Each broad side of a micro servo carries a label that identifies it and ties its three case pieces together across their joints. The side is a nylon face, 13.5 mm long, with joints 4.1 and 10.3 mm above the base; it is flat for 12.7 mm of its length, between end corners rounded to 0.4 mm, and up to about 14 mm. At the upper joint the top piece stands 0.05 mm proud of the middle one. The body is 6.2 mm thick and has to slide through a 6.5 mm slot with both labels on. Both sides get the same label, so the line needs 400,000 a year, stuck on by hand.

The slot leaves 0.15 mm on each side of the body. A self-adhesive film of 0.08 mm uses about half of that. PET is tough enough at this thickness to slide past the slot's edge.

The label is 11.7 × 10.4 mm. Centred 7.3 mm above the base, it reaches 2.0 mm past the lower joint and 2.2 mm past the upper one, so the adhesive has a hold on all three pieces. Pressed down, the film bends over the small step at the upper joint. It stops 0.9 mm short of the body's ends, but the rounded corners take 0.4 mm of that, so 0.5 mm is left at each end for placing it by hand. A label set further off runs onto a corner, where its edge can lift and catch on the slot. A length of 12.6 mm would still fit the flat, but with only 0.05 mm to spare at each end, which is too little for a hand. Corners of 0.6 mm radius are less likely to lift than sharp ones.

A steel-rule die cuts it from the roll. The outline is symmetrical, so one die serves both sides.

The part in CadQuery (millimetres):

```python
"""Label, centred on the origin, which lies 7.3 mm above the body's base; the adhesive face is at z = 0."""

import cadquery as cq

LABEL_L = 11.7  # leaves 0.5 mm of the body's flat at each end, for placing by hand
LABEL_H = 10.4
LABEL_R = 0.6
LABEL_T = 0.08

result = (
    cq.Workplane("XY")
    .rect(LABEL_L, LABEL_H)
    .extrude(LABEL_T)
    .edges("|Z")
    .fillet(LABEL_R)
)
```
